We need the middle tier of a small steering servo's case: gears above, motor and sensor below. Datum: lower seam z = 0, x from the middle; upper seam z = 13.

- Motor, x −6.795: 12 mm can, flats 10 apart, front face z 10.7, nose 4 × 0.7.
- Sensor, x 7: body 9 × 7.8, face z 9.9, bush 4 × 0.7, shaft 1.4. Two lugs, 2.4 wide, outer faces y ±5, hook at z 11.66.
- Pin, 1.2 mm, x −0.145, foot z 8.6. An 11.5 mm gear runs on it from z 12.
- An 11.6 mm gear on the sensor's shaft, underside z 13.2, passes down 50 N.
- Covers: upper step 27.07 × 13.07, lower lip 27.1 × 13.1, both 0.6 high.
- Screws, 1.4 mm: x ±12.3, y ±5.3.
- Five 0.8 mm leads leave at the +x seam, squeezed 15%.

Outside limit 28.5 × 14.7. Dusty, damp use; 200,000 a year.

At its deck this one piece locates all three axes, so one mould sets their centres there. PBT-GF30 is stiff and takes up little water; it is injection moulded.

A deck 1.0 mm thick, top at z 11.7, puts the sensor's hooks under 0.04 mm of pull. The motor's nose presses into a 3.98 mm seat, and a partition and two ribs, 10.12 mm apart at the deck, stop its flats from turning. The side walls stand back from the can and are still about 0.86 mm thick.

The pin's blind seat is 1.19 mm across and 3.4 mm deep, for a light press. A boss rises to z 13.18, so the 50 N lands on the deck after 0.02 mm. It is cut back 0.15 mm from the 11.5 mm gear.

Pads on the upper lip press 0.02 mm a side into the cover's step and centre it. The screw ways are cored from both ends, so each core pin is only half as long. A jaw over the leads, 0.34 mm above the seam, forms half of their grip.

The model, in CadQuery:

```python
"""Middle case."""

import math
import cadquery as cq

LENGTH = 28.2  # at the lower seam, where the draft leaves the case largest
WIDTH = 14.2  # the output shaft stands as far from the sides as from the end wall
CORNER_R = 0.8
DRAFT = 0.5
SLOPE = math.tan(math.radians(DRAFT))
WALL = 1.0
INSIDE_R = 0.3
LOWER_SEAM = 6.5
UPPER_SEAM = 19.5
SEAM_BREAK = 0.1
LIP_H = 0.6  # stepped joint at both seams
SKIRT = 0.45  # the outer step of that joint
LIP_PLAY = 0.1  # a side
PAD_W, PAD_PITCH_X, PAD_PITCH_Y = 2.5, 9.0, 5.0  # pads on the upper lip take up that play, and centre the top cover
RUNNING_PLAY = 0.04  # on the diameter of each bearing on steel; ground core pins form the bores, and are fitted to 0.01
GRIP = 0.02  # of a push fit: on the diameter of a seat, and a side on pads and ribs
LEAD_IN, SMALL_LEAD_IN = 0.3, 0.15
MIDDLE_H = UPPER_SEAM - LOWER_SEAM
DECK_Z, DECK_T = 18.2, 1.0  # sunk below the upper seam, to make room for wide teeth
RIB_T, RIB_H, RIB_Y, RIB_PLAY = 0.9, 7.0, 1.8, 0.12  # partition and ribs of the motor's pocket
RELIEF_W, MOTOR_PLAY = 4.6, 0.15  # the side walls stand back from the motor's can, by that much a side
PIN_SEAT_D, PIN_SEAT_DEPTH = 3.0, 3.1
BEARING_BOSS_D, BEARING_BOSS_GAP = 3.6, 0.15  # on the deck, cut back by that much from the first wheel
POT_SEAT_D, POT_SEAT_H = 6.0, 0.8
POCKET_X, POCKET_H = 2.3, 3.0  # four ribs clock the potentiometer
GATE_PAD_D, GATE_PAD_X = 2.4, -10.8  # clear of the wheels
SCREW_X, SCREW_Y = 12.3, 5.3
SCREW_CLEAR_D = 1.5
SCREW_LEAD_IN = 0.1
POST_R = 1.44
LIP_POST_R = 1.48
SCREWS = [(i * SCREW_X, j * SCREW_Y) for i in (-1, 1) for j in (-1, 1)]
FIRST_TIP_D, FIRST_WIDTH = 11.5, 0.8  # motor to first gear
MOTOR_CENTRES, CENTRES = 6.65, 7.145
OUTPUT_X = 7.0
PIN_X = OUTPUT_X - CENTRES
MOTOR_X = PIN_X - MOTOR_CENTRES
DECK_GAP = 0.3
WHEEL_GAP = 0.4
FILM = 0.02
FIRST_Z = DECK_Z + DECK_GAP
SECOND_Z = FIRST_Z + FIRST_WIDTH + WHEEL_GAP
THRUST_D = 2.4
PIN_D = 1.2
PIN_GRIP = 0.01
MOTOR_D = 12.0
MOTOR_FLATS = 10.0
NOSE_D = 4.0
POT_W = 7.8
POT_BUSH_D = 4.0
POT_SHAFT_D = 1.4
LUG_W = 2.4
LUG_T = 0.6
LUG_Y = 5.0
LUG_BARB = 0.35
LUG_PLAY = 0.2
WAYS = 5
LEAD_D, LEAD_PITCH = 0.8, 0.82
NOTCH_W, NOTCH_H = WAYS * LEAD_PITCH + 0.3, 0.85 * LEAD_D  # squeezes the ribbon by 15%, as strain relief
JAW_L, JAW_R = 2.4, 0.3  # the two jaws of that grip, rounded at both ends
JAW_X = LENGTH / 2 - JAW_L


def level(z):
    """A workplane at height z, for features that rise."""
    return cq.Workplane("XY", origin=(0, 0, z))


def hanging(z):
    """The same, for features that hang down."""
    return cq.Workplane(cq.Plane((0, 0, z), (1, 0, 0), (0, 0, -1)))


def rounded_rect(length, width, r):
    """A rectangle with rounded corners."""
    return cq.Sketch().rect(length, width).vertices().fillet(r)


def case_outline(z, inset):
    """The case's outline at height z, that far inside its outline at the lower seam."""
    return level(z).placeSketch(
        rounded_rect(LENGTH - 2 * inset, WIDTH - 2 * inset, max(CORNER_R - inset, INSIDE_R))
    )


def hollow(inset, post_r, depth):
    """The room inside the walls, from its mouth at z = 0 upward, with a post round each corner screw."""
    reach = 2.0

    def is_corner(edge):
        """Along the ceiling, or upright where a post meets a wall."""
        x, y, z = edge.Center().toTuple()
        return z > depth - INSIDE_R or z > INSIDE_R and (abs(x) > SCREW_X + INSIDE_R or abs(y) > SCREW_Y + INSIDE_R)

    root_r = post_r + SLOPE * depth
    posts = (
        hanging(depth)
        .rarray(2 * (SCREW_X + reach), 2 * (SCREW_Y + reach), 2, 2)
        .placeSketch(rounded_rect(2 * (reach + root_r), 2 * (reach + root_r), root_r))
        .extrude(depth, taper=DRAFT)
    )
    room = level(0).rect(LENGTH - 2 * inset, WIDTH - 2 * inset).extrude(depth, taper=DRAFT).cut(posts)
    return room.edges().filter(is_corner).fillet(INSIDE_R)


def cored_hole(d, depth, lead_in=LEAD_IN, draft=SLOPE):
    """A core pin from z = 0 upward, d across at its root, with a lead-in at the hole's mouth."""
    return (
        cq.Workplane("XZ")
        .polyline([(0, 0), (d / 2 + lead_in, 0), (d / 2, lead_in), (d / 2 - draft * (depth - lead_in), depth), (0, depth)])
        .close()
        .revolve(360, (0, 0, 0), (0, 1, 0))
    )


def seat(d, depth):
    """A full round seat or bearing from z = 0 upward, without draft."""
    return cored_hole(d, depth, lead_in=SMALL_LEAD_IN, draft=0)


def motor_relief(depth):
    """Room for the round sides of the motor's can, from its mouth at z = 0 upward."""
    outline = rounded_rect(RELIEF_W, MOTOR_D + 2 * (MOTOR_PLAY + SLOPE * depth), 2 * INSIDE_R)
    return level(0).placeSketch(outline).extrude(depth, taper=DRAFT)


def ribbon_way():
    """The gap between the jaws, centred on the seam at z = 0 and flared at both ends."""
    middle = (JAW_X + JAW_L / 2, 0, 0)
    jaws = (
        cq.Workplane("XZ", origin=middle)
        .rarray(1, NOTCH_H + WALL, 1, 2)
        .placeSketch(rounded_rect(JAW_L + SEAM_BREAK, WALL, JAW_R))
        .extrude(NOTCH_W, both=True)
    )
    return cq.Workplane("XY", origin=middle).box(JAW_L + 2 * WALL, NOTCH_W, NOTCH_H + 2 * JAW_R).cut(jaws)


def fitting_pads():
    """They stand out of the upper lip, and press lightly into the top cover's step."""
    across = level(MIDDLE_H).rarray(PAD_PITCH_X, 1, 3, 1).rect(PAD_W, WIDTH).extrude(LIP_H)
    along = level(MIDDLE_H).rarray(1, PAD_PITCH_Y, 1, 2).rect(LENGTH, PAD_W).extrude(LIP_H)
    return (
        case_outline(MIDDLE_H, SLOPE * MIDDLE_H + SKIRT - GRIP)
        .extrude(LIP_H)
        .faces(">Z")
        .edges()
        .chamfer(SMALL_LEAD_IN)
        .intersect(across.union(along))
    )


inset = SLOPE * MIDDLE_H
deck = DECK_Z - LOWER_SEAM
under_deck = deck - DECK_T
case = case_outline(0, 0).extrude(MIDDLE_H, taper=DRAFT).faces(">Z").edges().chamfer(SEAM_BREAK)

# Lip with its pads, and the well over the deck
lip = (
    case_outline(MIDDLE_H, inset + SKIRT + LIP_PLAY)
    .extrude(LIP_H)
    .faces(">Z")
    .edges()
    .chamfer(SMALL_LEAD_IN)
)
well = (
    hollow(inset + WALL, LIP_POST_R, MIDDLE_H + LIP_H - deck)
    .rotate((0, 0, 0), (1, 0, 0), 180)
    .translate((0, 0, MIDDLE_H + LIP_H))
)
case = case.union(lip).union(fitting_pads()).cut(well)

# Bay of motor and potentiometer, and the step that takes the bottom cover's lip
case = (
    case.cut(hollow(WALL, POST_R, under_deck))
    .cut(motor_relief(under_deck).translate((MOTOR_X, 0, 0)))
    .cut(case_outline(0, SKIRT).extrude(LIP_H))
)

# A partition and two ribs hold the motor's flats, and the deck its nose
flat = (MOTOR_FLATS + RIB_PLAY) / 2
rib_root = RIB_T + 2 * SLOPE * RIB_H
partition = (
    hanging(under_deck)
    .center(MOTOR_X + flat + rib_root / 2, 0)
    .rect(rib_root, WIDTH - WALL)
    .extrude(RIB_H, taper=DRAFT)
)
ribs = (
    hanging(under_deck)
    .pushPoints([(MOTOR_X - flat - 0.8 * WALL, RIB_Y), (MOTOR_X - flat - 0.8 * WALL, -RIB_Y)])
    .rect(1.6 * WALL, rib_root)
    .extrude(RIB_H, taper=DRAFT)
)
mouth = MOTOR_FLATS / 2 + 1.5 * LEAD_IN
throat = mouth - 3 * LEAD_IN / math.tan(math.radians(65))
motor_lead_in = (
    cq.Workplane("XZ", origin=(MOTOR_X, 0, under_deck - RIB_H))
    .polyline([(-mouth, 0), (mouth, 0), (throat, 3 * LEAD_IN), (-throat, 3 * LEAD_IN)])
    .close()
    .extrude(RIB_Y + RIB_T + LEAD_IN, both=True)
)
case = (
    case.union(partition)
    .union(ribs)
    .cut(motor_lead_in)
    .cut(seat(NOSE_D - GRIP, DECK_T).translate((MOTOR_X, 0, under_deck)))
)

# Lower seat of the gear pin; the first gear rests on its pad
pin_boss_h = PIN_SEAT_DEPTH + WALL - DECK_T
pin_boss = cq.Solid.makeCone(
    PIN_SEAT_D / 2 - 0.05, PIN_SEAT_D / 2, pin_boss_h, cq.Vector(PIN_X, 0, under_deck - pin_boss_h)
)
pin_seat = (
    seat(PIN_D - PIN_GRIP, PIN_SEAT_DEPTH + DECK_GAP - FILM)
    .rotate((0, 0, 0), (1, 0, 0), 180)
    .translate((PIN_X, 0, deck + DECK_GAP - FILM))
)
case = (
    case.union(pin_boss)
    .union(level(deck).center(PIN_X, 0).circle(THRUST_D / 2).extrude(DECK_GAP - FILM))
    .cut(pin_seat)
)

# Lower bearing of the output: the deck bears the potentiometer's shaft, and its boss takes a push on the horn through the second gear's hub
boss_h = SECOND_Z - FILM - DECK_Z
first_wheel = level(deck).center(PIN_X, 0).circle(FIRST_TIP_D / 2 + BEARING_BOSS_GAP).extrude(boss_h)
boss = level(deck).center(OUTPUT_X, 0).circle(BEARING_BOSS_D / 2).extrude(boss_h).cut(first_wheel)
case = case.union(boss).cut(
    seat(POT_SHAFT_D + RUNNING_PLAY, DECK_T + boss_h).translate((OUTPUT_X, 0, under_deck))
)

# Pocket of the potentiometer: a seat for its bush, four ribs along its sides and slots for its lugs
case = case.union(
    level(under_deck - POT_SEAT_H).center(OUTPUT_X, 0).circle(POT_SEAT_D / 2).extrude(POT_SEAT_H)
).cut(seat(POT_BUSH_D - GRIP, POT_SEAT_H).translate((OUTPUT_X, 0, under_deck - POT_SEAT_H)))
face, root, tip = POT_W / 2 - GRIP, (WIDTH - WALL) / 2, under_deck - POCKET_H
for side in (-1, 1):
    rib = (
        cq.Workplane("YZ", origin=(OUTPUT_X + side * POCKET_X, 0, 0))
        .polyline([(face, under_deck), (face, tip + 2 * LEAD_IN), (face + LEAD_IN, tip), (root, tip), (root, under_deck)])
        .close()
        .extrude(RIB_T / 2, both=True)
    )
    case = case.union(rib).union(rib.mirror("XZ"))
slot_w = LUG_T + LUG_BARB + LUG_PLAY
case = case.cut(
    level(under_deck)
    .center(OUTPUT_X, 0)
    .rarray(1, 2 * LUG_Y - slot_w, 1, 2)
    .rect(LUG_W + LUG_PLAY, slot_w)
    .extrude(DECK_T)
)
case = case.union(level(deck).center(GATE_PAD_X, 0).circle(GATE_PAD_D / 2).extrude(LIP_H))

# Screw ways, cored from both ends
mouth_d = SCREW_CLEAR_D + SLOPE * MIDDLE_H
lower_way = cored_hole(mouth_d, MIDDLE_H / 2, lead_in=SCREW_LEAD_IN)
for x, y in SCREWS:
    upper_way = cq.Solid.makeCone(
        SCREW_CLEAR_D / 2, mouth_d / 2, MIDDLE_H / 2, cq.Vector(x, y, MIDDLE_H / 2 + LIP_H)
    )
    case = case.cut(lower_way.translate((x, y, LIP_H))).cut(upper_way)

# Upper jaw of the ribbon's grip; it passes through the bottom cover's lip
draft = SLOPE * under_deck
jaw_root = JAW_L + draft - SKIRT / 2
jaw = (
    hanging(under_deck)
    .center(JAW_X - draft + jaw_root / 2, 0)
    .rect(jaw_root, NOTCH_W - 2 * (LIP_PLAY - draft))
    .extrude(under_deck, taper=DRAFT)
)
case = case.union(jaw).cut(ribbon_way())

result = case
```
